Please design the middle section of a small servo motor's frame. It holds the stator, carries its heat outward and spaces the two end shields 18 mm apart.

The stator stack is 46 mm in diameter and 22 long, and stands 2 mm out at each end to centre the shields. It must not turn under 0.95 N m, whether cold or 70 K warmer. The stack has a seat for a key 3 mm wide, which stands 1.2 mm out of it and may point at any corner. The windings tolerate 150 °C for a short time.

The shields are 50 mm square. From the motor's axis, two M3 screws run through at (20.5, 20.5) and (-20.5, -20.5) and tie the shields together. In the other two corners, at the same distances, M4 cap screws with 7 mm heads, and their key, must pass outside the case. Volume is 1,500 a year.

An 18 mm slice of hollow 6063-T6 extrusion suits this: it conducts heat well, and the die gives the outline and the keyway. The ends are faced and the bore is finished.

The bore is 45.93 mm for the 46 mm stack, and the case is shrunk on at 150 °C. It then opens by 23e-6 x 130 x 46 = 0.14 mm, so it drops over the stack freely. When the motor is 70 K warm, aluminium has grown about 0.04 mm more than steel, and 0.03 mm of grip remains. The key backs up the fit. The mean hoop stress is 0.07/46 x 70,000 = 107 MPa; the thin flats carry more, so the fit is to be tested.

Outside it is 50 mm square, which leaves 2 mm of wall at the flats. Two corners are cut back with a 4 mm radius round the mounting screws, so a 7 mm head passes with 0.5 mm to spare, and the wall there is again 2 mm. The keyway points at a tie-screw corner, where the metal is thickest.

CAD program (CadQuery, mm):

```python
"""Motor case."""

import math
import cadquery as cq

CLEAR = {2.5: 2.9, 3: 3.4, 4: 4.5, 5: 5.5, 6: 6.6}  # ISO 273 medium
LEAD_IN = 0.5
TIP_R = 0.5
MOTOR_W = 50
MOTOR_CORNER_R = 3
MOTOR_PCD = 58
CASE_L = 18
RELIEF_R = 4
CORNER = MOTOR_PCD / 2 * math.cos(math.radians(45))
TIE_HOLES = [(-CORNER, -CORNER), (CORNER, CORNER)]
STATOR_D = 46
CASE_BORE = STATOR_D - 0.07  # shrunk on at 150 C; still 0.03 tight when the motor has warmed by 70 K
STATOR_KEY_W = 3
STATOR_KEYWAY = 1.4
STATOR_KEY_TURN = 45


def motor_block():
    """A square; two opposite corners are cut back for the mounting screws and their key."""
    half, inner = MOTOR_W / 2, CORNER - RELIEF_R
    side = [(inner, -half, TIP_R), (inner, -inner, RELIEF_R), (half, -inner, TIP_R), (half, half, MOTOR_CORNER_R)]
    corners = side + [(-u, -v, r) for u, v, r in side]
    block = cq.Workplane("XY").polyline([(u, v) for u, v, r in corners]).close().extrude(CASE_L)
    for u, v, radius in corners:
        corner = cq.selectors.NearestToPointSelector((u, v, CASE_L / 2))
        block = block.edges("|Z").edges(corner).fillet(radius)
    return block


def case_keyway():
    """It comes from the die, so it is wider than its key."""
    return (
        cq.Workplane("XY")
        .transformed(rotate=(0, 0, STATOR_KEY_TURN))
        .rect(STATOR_D / 2 + STATOR_KEYWAY, STATOR_KEY_W + 0.2, centered=(False, True))
        .extrude(CASE_L)
    )


case = (
    motor_block()
    .faces(">Z").workplane(origin=(0, 0, CASE_L))
    .hole(CASE_BORE)
    .faces(">Z").edges(cq.selectors.RadiusNthSelector(-1))
    .chamfer(LEAD_IN)
    .cut(case_keyway())
    .faces(">Z").workplane(origin=(0, 0, CASE_L))
    .pushPoints(TIE_HOLES)
    .hole(CLEAR[3])
)

result = case
```
